A motor's optical encoder needs a lid against dust and splash that also carries its two connectors; 6,000 a year. Its base, 56 mm wide, offers a flat joint with M2 threads at x ±24.5, y ±24 from the shaft's axis, and a soft gasket 0.5 mm thick lies between. Behind that joint, a 48 mm board on posts within 49.2 mm and its looped wires need about 24 mm, and 42 mm are free in all. Both connectors sit on a plane 40 mm above the axis, 12.5 mm behind the joint, with 10 mm bodies: one at x -12 with M2.5 screws 15 mm apart, one at x 11.5 with screws 16 mm apart. A key must reach a screw on the shaft's end through an M8 x 1 hole, closed by a plug 10 mm long.

Die casting in A380 gives the closed shape, the thick connector deck and the thin walls in one piece; the joint and deck are then milled.

The back wall is 2.2 mm thick and the flange 2.8 mm. The room starts 50 mm across, which clears the posts, with a bay on top for the wires. Over the bay the deck is at least 6.4 mm thick, so the M2.5 holes, 5.8 mm deep with their points, stay blind and cannot leak. Each connector hole has a recess 0.8 mm deep for a 1 mm O-ring.

At the joint, four corner lands stand 0.4 mm proud and meet the base metal to metal. The screws pull on these lands, so the gasket's squeeze does not depend on how hard they are tightened. Scalloped corners give the screw heads room.

A boss 14 mm across and 11 mm long holds the plug's thread, with a sunk seat for its sealing ring.

The model, in CadQuery:

```python
"""Encoder cover.

z runs backward along the shaft's axis from the gasket's seat, so the joint with the base lies at z = -0.4; y is up.
Names that end in _Z count from the motor's mounting face instead, and there the joint lies at 92.3.
"""

import cadquery as cq
from math import radians, sqrt, tan

PITCH = {2: 0.4, 2.5: 0.45, 3: 0.5, 4: 0.7, 5: 0.8, 6: 1.0}
CLEARANCE = {2: 2.4, 2.5: 2.9, 3: 3.4, 5: 5.5, 8: 9.0}
DRILL_POINT = 140
CAST_STOCK = 0.5
CAST_FILLET = 1
BASE_Z, BASE_L = 82, 10.3
HOUSING_W, DECK_W, DECK_H, SHOULDER_H, HOUSING_FOOT = 56, 44, 40, 30, 28.5
DECK_STOCK = 0.9
ROOM_D = 50
ROOM_TOP_W = 35
ROOM_TOP_H = 33.6
GASKET_GAP = 0.4
LAND_AT = 21.5
COVER_PARTING = -GASKET_GAP - CAST_STOCK
COVER_Z, COVER_END_Z = BASE_Z + BASE_L + GASKET_GAP, 120
COVER_L, COVER_FLANGE_T, COVER_W, COVER_WALL = COVER_END_Z - COVER_Z, 2.8, 55, 2.2
COVER_ROOF_W, COVER_ROOF_H, COVER_NOSE_R, DECK_END_Z = 44.8, 39.6, 3, 116.5
SCALLOP_AT, SCALLOP_R = 25, 6
COVER_SCREWS = [(x, y) for x in (-24.5, 24.5) for y in (-24, 24)]
PLUG_THREAD = 8
PLUG_SINK = 1
PLUG_BOSS_D = 14
PLUG_BOSS_T = 11
PLUG_RING = (8.2, 11.4, 1)  # sealing ring DIN 7603
PLUG_SEAT_D = 11.7
PLUG_SEAT_DEPTH = PLUG_SINK + PLUG_RING[2]
PORT_Z = 104.8
PORT_HOLE_D = 10
PORT_DEPTH = 8
SOCKET_X = -12
SOCKET_PITCH = 15
BACKUP_X = 11.5
BACKUP_PITCH = 16
PORT_SCREWS = [(x + i * pitch / 2, PORT_Z + j * pitch / 2)
               for x, pitch in ((SOCKET_X, SOCKET_PITCH), (BACKUP_X, BACKUP_PITCH)) for i in (-1, 1) for j in (-1, 1)]
PORT_TAP = 4.5
RING_SEAT = 2.5
RING_SEAT_DEPTH = 0.8


def level(z):
    return cq.Workplane("XY", origin=(0, 0, z))


def drill_point(d):
    return d / 2 / tan(radians(DRILL_POINT / 2))


def drilled_depth(d, depth):
    """Depth of the tap drill's full diameter under a thread of that depth."""
    return depth + 2 * PITCH[d]


def tapped(d, depth):
    """A blind tapped hole from the origin toward -y."""
    core, floor = (d - PITCH[d]) / 2, drilled_depth(d, depth)
    return (
        cq.Workplane("XY")
        .polyline([(0, 0), (d / 2, 0), (d / 2, -depth), (core, -depth), (core, -floor),
                   (0, -floor - drill_point(2 * core))])
        .close()
        .revolve(360, (0, 0, 0), (0, 1, 0))
    )


def housing_outline(top=DECK_H):
    """The outline of the encoder's base and of its cover's flange."""
    lean = (HOUSING_W - DECK_W) / 2 / (DECK_H - SHOULDER_H)
    side = [(HOUSING_W / 2, -HOUSING_FOOT), (HOUSING_W / 2, SHOULDER_H), (DECK_W / 2 - (top - DECK_H) * lean, top)]
    return (
        cq.Sketch()
        .polygon([*side, *[(-x, y) for x, y in side[::-1]], side[0]])
        .vertices("<Y")
        .fillet(1.5)
    )


def room_outline():
    """The room in the encoder: round about the disc, with a bay for the leads on top"""
    x = ROOM_TOP_W / 2
    y = sqrt((ROOM_D / 2) ** 2 - x ** 2)
    return (
        cq.Sketch()
        .segment((x, y), (x, ROOM_TOP_H))
        .segment((x, ROOM_TOP_H), (-x, ROOM_TOP_H))
        .segment((-x, ROOM_TOP_H), (-x, y))
        .arc((-x, y), (0, -ROOM_D / 2), (x, y))
        .assemble()
        .vertices()
        .fillet(1.5)
    )


def cover_room():
    """What the core forms in the encoder cover"""
    back, boss_end, boss_r = COVER_L - COVER_WALL, COVER_L - PLUG_BOSS_T, PLUG_BOSS_D / 2
    boss_section = (
        cq.Sketch()
        .polygon([(0, boss_end), (boss_r - 0.5, boss_end), (boss_r, back), (PLUG_BOSS_D, back),
                  (PLUG_BOSS_D, COVER_L), (0, COVER_L), (0, boss_end)])
        .vertices(cq.selectors.NearestToPointSelector((boss_r, back, 0)))
        .fillet(CAST_FILLET)
    )
    boss = cq.Workplane("XZ").placeSketch(boss_section).revolve(360, (0, 0, 0), (0, 1, 0))
    return (
        level(COVER_PARTING)
        .placeSketch(room_outline())
        .extrude(back - COVER_PARTING, taper=2)
        .faces(">Z")
        .edges()
        .fillet(0.6)
        .cut(boss)
    )


def cover_casting():
    """Parted at the stock on its open end."""
    parting = COVER_PARTING
    outline = (
        cq.Sketch()
        .rect(COVER_W, COVER_W)
        .push([(0, COVER_ROOF_H / 2)])
        .rect(COVER_ROOF_W, COVER_ROOF_H)
        .reset()
        .clean()
        .parray(SCALLOP_AT * sqrt(2), 45, 360, 4)
        .circle(SCALLOP_R - 0.4, mode="s")
        .reset()
        .vertices("not >Y")
        .fillet(1)
    )
    body = level(parting).placeSketch(outline).extrude(COVER_L - parting, taper=1)

    # the roof rounds down into the back
    roof = COVER_ROOF_H - (COVER_L - parting) * tan(radians(1))
    nose_at = (0, roof - COVER_NOSE_R, COVER_L - COVER_NOSE_R)
    nose = (
        cq.Workplane("YZ", origin=nose_at)
        .rect(2 * COVER_NOSE_R, 2 * COVER_NOSE_R, centered=False)
        .extrude(DECK_W, both=True)
        .cut(cq.Workplane("YZ", origin=nose_at).circle(COVER_NOSE_R + 0.06).extrude(DECK_W, both=True))
    )

    flange = (
        level(parting)
        .placeSketch(housing_outline(DECK_H + DECK_STOCK))
        .extrude(COVER_FLANGE_T - parting, taper=1.5)
    )

    # the raised deck for the two ports
    deck_t = DECK_H - ROOM_TOP_H
    deck = (
        level(parting)
        .center(0, DECK_H + DECK_STOCK - deck_t / 2)
        .rect(COVER_ROOF_W - 0.2, deck_t)
        .extrude(DECK_END_Z - COVER_Z - parting, taper=1)
    )
    return body.cut(nose).union(flange).union(deck).cut(cover_room())


cover = (
    cover_casting()
    .cut(level(-GASKET_GAP).rect(2 * HOUSING_W, 2 * HOUSING_W).extrude(-1))
    # the gasket's seat, between the lands
    .cut(level(0).rect(2 * HOUSING_W, 2 * LAND_AT).extrude(-GASKET_GAP))
    .cut(level(0).rect(2 * LAND_AT, 2 * HOUSING_W).extrude(-GASKET_GAP))
    .cut(cq.Workplane("ZX", origin=(0, DECK_H, 0)).rect(2 * COVER_L, HOUSING_W).extrude(2))
)

# holes through the deck, each with a recess for an O-ring at its mouth
cover = (
    cover.copyWorkplane(cq.Workplane("ZX", origin=(0, DECK_H, PORT_Z - COVER_Z)))
    .pushPoints([(0, SOCKET_X), (0, BACKUP_X)])
    .cboreHole(PORT_HOLE_D, PORT_HOLE_D + RING_SEAT, RING_SEAT_DEPTH, PORT_DEPTH)
)
port_thread = tapped(2.5, PORT_TAP)
for x, z in PORT_SCREWS:
    cover = cover.cut(port_thread.translate((x, DECK_H, z - COVER_Z)))

cover = (
    cover.copyWorkplane(level(COVER_L))
    .pushPoints(COVER_SCREWS)
    .hole(CLEARANCE[2])
    .pushPoints([(0, 0)])
    .cboreHole(PLUG_THREAD, PLUG_SEAT_D, PLUG_SEAT_DEPTH)
)

result = cover
```
